This part turns a piston's push of 260 N, at most 361 N, into the outward force that locks a robot tool changer. It slides in a 10 mm bore and moves three 6.35 mm balls, 120 degrees apart and 7.05 mm below the coupling face, from 6.05 to 7.65 mm off the axis, where they bear under a 45 degree seat and should pull about 970 N before friction. The stroke is 6 mm downward, with some left over for wear; if the air fails the tool may sink 0.2 mm but must stay on. At the top of the stroke, the 7 mm rod's end is 0.5 mm below the face and an M4 screw's head begins 11 mm below it; the bore ends 1.5 mm above the face. 300 a year.

With a 45 degree seat, pull equals outward force, so 970 N from 260 N asks for a ramp of 15 degrees: 1 / tan 15° = 3.7. That ramp alone would use the whole 6 mm to move the balls 1.6 mm. A 35 degree entry ramp therefore moves the balls most of the way, and the balls lock at 5.2 mm.

Between the ramps lies a band 1.7 mm long that tapers back by 3 degrees. If the air fails, the balls settle on it, and their inward push draws the cam toward locked.

Each ball has its own hollow track, about 3.9 mm in radius where it locks, which spreads the load better than a cone and stops the cam from turning. At the neck 0.8 mm of wall remains round the 4.1 mm screw hole.

Stainless 420 is turned, the tracks are milled, and after hardening the tracks, outside and socket are ground. The outside is 9.97 mm, and a 1.5 mm deep socket centres the cam on the rod.

CAD program (FreeCAD, mm):

```python
"""Cam. Slides in the boss, keyed by the balls. Each runs in a hollow track: neck, entry ramp, safety band, locking ramp and land"""

from math import cos, radians, sin, tan
import FreeCAD as App
import Part
from FreeCAD import Vector

EDGE = 0.3  # edge break and lead-in
PLAY = 0.03  # running and locating fits, off the shaft
BOSS_L = 16
CAM_BORE = 10
ROD_D = 7
BALL_D, BALL_Z, BALL_ANGLES = 6.35, -7, (270, 30, 150)  # quarter-inch balls, evenly spaced
BALL_HOLE_D = 6.45
BALL_LOCKED = 7.65
LOCK_STROKE = 5.2
ENTRY_ANGLE, LOCK_ANGLE = 35, 15  # the ramps of the cam's tracks
TRACK_AXIS = 8.5  # centre to the axis about which a track is hollowed
NECK_R, LAND_R = 2.85, 4.8  # centre to a track's bottom at its two ends
BAND_L, BAND_TAPER, RIDGE_CLEAR = 1.7, 3, 0.09
CAM_TOP, CAM_SOCKET, CAM_HOLE_D = 1, 1.5, 4.1
CAM_SCREW_HEAD_H = 5
BALL_R = BALL_D / 2
BALL_SAG = (BALL_HOLE_D - BALL_D) / 2  # a loaded ball lies on the floor of its hole
CAM_D = CAM_BORE - PLAY
CAM_TIP = CAM_SCREW_HEAD_H - BOSS_L
WEDGE_R = BALL_LOCKED - BALL_R * cos(radians(LOCK_ANGLE))  # where a locked ball bears on the cam
WEDGE_Z = BALL_Z - BALL_SAG + LOCK_STROKE + BALL_R * sin(radians(LOCK_ANGLE))
LAND_Z = WEDGE_Z + (LAND_R - WEDGE_R) / tan(radians(LOCK_ANGLE))
RIDGE_R = BALL_LOCKED - RIDGE_CLEAR - BALL_R
BAND_R = RIDGE_R - BAND_L * tan(radians(BAND_TAPER))
BAND_TOP = WEDGE_Z - (WEDGE_R - BAND_R) / tan(radians(LOCK_ANGLE))
RIDGE_Z = BAND_TOP - BAND_L
ENTRY_Z = RIDGE_Z - (RIDGE_R - NECK_R) / tan(radians(ENTRY_ANGLE))
TRACK = [(TRACK_AXIS - r, z) for r, z in (
    (NECK_R, CAM_TIP), (NECK_R, ENTRY_Z), (RIDGE_R, RIDGE_Z), (BAND_R, BAND_TOP), (LAND_R, LAND_Z), (LAND_R, CAM_TOP))]
ROD_END = CAM_TOP - CAM_SOCKET
ORIGIN, AXIS_Z = Vector(0, 0, 0), Vector(0, 0, 1)


def section(points):
    """Half section through the axis, from (radius, height) points."""
    corners = [Vector(r, 0, z) for r, z in points]
    return Part.Face(Part.makePolygon(corners + corners[:1]))


outer, hole, socket = CAM_D / 2, CAM_HOLE_D / 2, ROD_D / 2
half = section([
    (hole, CAM_TIP), (outer - EDGE, CAM_TIP), (outer, CAM_TIP + EDGE), (outer, CAM_TOP - EDGE), (outer - EDGE, CAM_TOP),
    (socket + EDGE, CAM_TOP), (socket, CAM_TOP - EDGE), (socket, ROD_END), (hole, ROD_END),
])
hollow = section([(0, CAM_TIP), *TRACK, (0, CAM_TOP)])
track = hollow.revolve(ORIGIN, AXIS_Z, 360).translated(Vector(TRACK_AXIS, 0, 0))
# the seam of the cam falls in a track, those of the tracks outside the cam
cam = half.revolve(ORIGIN, AXIS_Z, 360).rotated(ORIGIN, AXIS_Z, BALL_ANGLES[0])
cam = cam.cut([track.rotated(ORIGIN, AXIS_Z, a) for a in BALL_ANGLES])

result = cam
Part.show(result)
```
